Needed: eight a year of the piece that grips a recovery beacon on a towed vehicle's foredeck, so that waves cannot lift it out, yet lets the crew pull it for new cells with one small key. The beacon's body is 48 mm in diameter, and its 58 mm head begins 8 mm above this piece. Below is an 80 mm round support with a 48.5 mm bore, and two M6 screws with 12 mm washers, 64 mm apart, pass through both into the frame. The beacon weighs about 1.5 kg; the place is wet, sunny and dives to 6,000 m.

A single M5 set screw through the side answers the one-key wish: slacken it and the beacon lifts out, while the two long mounting screws stay put. The ring is 22 mm high, with the set screw at half height.

It is turned from black acetal, which needs no coating and keeps the beacon's metal case apart from the frame. The black matters: its carbon keeps out the sun, under which natural white acetal chalks and cracks. The bore is 48.5 mm, like that of the support below, so the body slides through both.

The washers reach 38 mm from the centre. A 78 mm ring with 1 mm chamfers has a flat top exactly that wide, so they bear fully. Washer and screw head together stand 7.6 mm high and just pass under the beacon's head. If the set screw slackened, the beacon would settle 0.4 mm onto them. Against waves, though, only that screw's grip holds it down, so it should be checked for tightness before each dive.

The model, in build123d:

```python
"""Beacon ring."""

import math
from functools import cache
from typing import NamedTuple
from build123d import *

RING_D = 78
RING_H = 22
RING_SCREW_R = 32
RECOVERY_D = 48
PITCH = {3: 0.5, 4: 0.7, 5: 0.8, 6: 1, 8: 1.25, 10: 1.5, 12: 1.75, 16: 2}
CLEARANCE = {3: 3.4, 4: 4.5, 5: 5.5, 6: 6.6, 8: 9, 10: 11, 12: 13.5, 16: 17}
DRILL_POINT = 118
DOWN = (0, 0, -1)


class Drilling(NamedTuple):
    at: tuple
    along: tuple
    d: float
    depth: float
    through: bool = True
    pitch: float = 0  # tapped: d is the thread and depth its length
    reamed: bool = False
    countersink: float = 0


def clear(at, along, screw, depth):
    return Drilling(at, along, CLEARANCE[screw], depth)


def tapped(at, along, d, depth, through=False, pitch=0):
    return Drilling(at, along, d, depth, through, pitch or PITCH[d])


def seat(at, toward, across=None):
    """A place whose z axis points the way given by toward."""
    return Plane(origin=at, x_dir=across, z_dir=toward).location


def polar(radius, angles):
    return [(radius * math.cos(math.radians(a)), radius * math.sin(math.radians(a))) for a in angles]


def drill(holes):
    """Drills and taps the piece that is being built."""
    for kind in dict.fromkeys(h[2:] for h in holes):
        hole = Drilling(None, None, *kind)
        mouths = [seat(h.at, h.along) for h in holes if h[2:] == kind]
        core, deep = round(hole.d - hole.pitch, 1), hole.depth + 3 * hole.pitch
        outline = [(0, 0), (hole.d, 0)]
        if hole.countersink:
            outline = [(0, 0), (hole.countersink, 0), (hole.d, (hole.countersink - hole.d) / 2)]
        outline.append((hole.d, hole.depth))
        if hole.through:
            outline.append((0, hole.depth))
        else:
            outline += [(core, hole.depth), (core, deep)] * bool(hole.pitch)
            outline.append((0, deep + core / 2 / math.tan(math.radians(DRILL_POINT / 2))))
        with BuildPart(mode=Mode.PRIVATE) as bit:
            revolve(half_section(outline), Axis.Z)
        with Locations(*mouths):
            add(bit.part, mode=Mode.SUBTRACT)


def half_section(outline):
    """The sketch of a turned piece from its (diameter, z) corners."""
    with BuildSketch(Plane.XZ) as half:
        Polygon(*[(d / 2, z) for d, z in outline], align=None)
    return half.sketch


RING_SCREWS = polar(RING_SCREW_R, (0, 180))


def chamfered_round(d, start, end, edge=1):
    """The outside of a plain round piece with both ends chamfered."""
    return [(d - 2 * edge, start), (d, start + edge), (d, end - edge), (d - 2 * edge, end)]


def sleeve(outside, bore):
    return half_section([(bore, outside[0][1]), *outside, (bore, outside[-1][1])])


RECOVERY_BORE = RECOVERY_D + 0.5
RING_OUTSIDE = chamfered_round(RING_D, 0, RING_H)
RING_THROUGH = [clear((x, y, RING_H), DOWN, 6, RING_H) for x, y in RING_SCREWS]
RING_SET = tapped((0, RING_D / 2, RING_H / 2), (0, -1, 0), 5, (RING_D - RECOVERY_BORE) / 2 + 1, True)


@cache
def make_beacon_ring():
    with BuildPart() as ring:
        revolve(sleeve(RING_OUTSIDE, RECOVERY_BORE), Axis.Z)
        drill([*RING_THROUGH, RING_SET])
    return ring.part


result = make_beacon_ring()
```
